Four hinged petals round an axis push water when they snap shut in half a second. This is the skin of one petal; we use 120 a year in pool water.

Datum: the petal's hinge, u outward, v to the sides. The frame's cross bar ends at u 37. Skin and frame are clamped together by a backing with 4 mm collars at u 67, v 0 and u 63, v ±41, and 2.4 mm pegs at u 108, v 0 and u 93.9, v ±57.4. The clamp closes to 0.65 mm.

When shut, each hinge is 114 mm from the axis and the petal leans 15° inward. The four skins may then touch but not overlap. They should leave as little gap as possible, and fold softly against a child's hand.

A skin that meets its neighbours at every stroke has to be soft, and it must lie flat between the ribs. I cut it from 0.8 mm silicone sheet with a laser. The clamp's 0.65 mm gap then squeezes it by 19%, enough to hold without cutting.

The room sets the width at the outer corners. At u 141 the closed petal is 114 - 141 × sin 15° = 77.5 mm from the axis, and with four petals that is also the half width allowed. The sides run from 42 mm at u 38, just past the cross bar, out to about 77 mm there, so neighbouring edges just meet. They meet only there. At u 38 the room is 114 - 38 × sin 15° = 104 mm, so a wedge stays open between neighbours, 62 mm on each side at its widest. Skin that far beyond the ribs would fold back under the water's push and close little of it. The outer edge is an arc that reaches u 169 in the middle. Its corners have an 18 mm radius, so that no point flaps or tears.

Holes of 4.2 mm pass the collars and 2.6 mm the pegs. These take the pull of the water even where the clamp slips.

The pegs of the side ribs set the 42 mm at u 38. With 33.8 mm there, and the corner point of u 149 at v 82, the edge at u 93.9 would be at v 33.8 + 55.9 × 48.2 / 111 = 58.1 mm, only 0.6 mm outside the peg hole's centre, and the hole's radius is 1.3 mm. So the hole would be open to the side and the skin could slip off its peg; beside the side collars' holes only 1.3 mm of skin would be left. With 42 mm, and the corner point at v 81 so that neighbours still don't overlap, the edge is at v 42 + 55.9 × 39 / 111 = 61.6 mm. This leaves 2.7 mm of skin beside the peg holes and 7 mm beside the collars' holes.

The model, in build123d:

```python
"""Web."""

from math import cos, radians, sin
from build123d import *

COLLAR_D = 4  # round a clamping screw, it sets the squeeze of the silicone
PEG_D = 2.4
RIB_L = 115
SIDE_RIB_L = 76
RIB_SPREAD = 28
BAR_TO = 37
SIDE_RIB_ROOT = (33, 25)
RIB_SCREW = 34
WEB_T, WEB_TIP, WEB_CORNER, WEB_CORNER_R = 0.8, 169, (149, 81), 18
WEB_ROOT = 42  # half the width beside the cross bar, it leaves skin outside the side ribs' pegs
SUB = Mode.SUBTRACT


def polar(r, angle):
    return r * cos(radians(angle)), r * sin(radians(angle))


def rib_line(s, at):
    """The point that far from the root of the middle rib (0) or a side rib (-1, 1); the petal points to -x."""
    du, dy = polar(at, s * RIB_SPREAD)
    return -SIDE_RIB_ROOT[0] - du, s * SIDE_RIB_ROOT[1] + dy


RIB_ENDS = {-1: SIDE_RIB_L, 0: RIB_L - SIDE_RIB_ROOT[0], 1: SIDE_RIB_L}
RIB_SCREWS = [rib_line(s, RIB_SCREW) for s in RIB_ENDS]
RIB_PEGS = [rib_line(s, end - 7) for s, end in RIB_ENDS.items()]

x, y = WEB_CORNER
root = (-BAR_TO - 1, WEB_ROOT)
with BuildPart() as web:
    with BuildSketch() as outline:
        with BuildLine():
            Polyline((-x, -y), (root[0], -root[1]), root, (-x, y))
            ThreePointArc((-x, y), (-WEB_TIP, 0), (-x, -y))
        make_face()
        fillet([v for v in outline.vertices() if abs(v.X + x) < 1], WEB_CORNER_R)
        for places, d in ((RIB_SCREWS, COLLAR_D), (RIB_PEGS, PEG_D)):
            with Locations(places):
                Circle(d / 2 + 0.1, mode=SUB)
    extrude(amount=WEB_T)

result = web.part
```
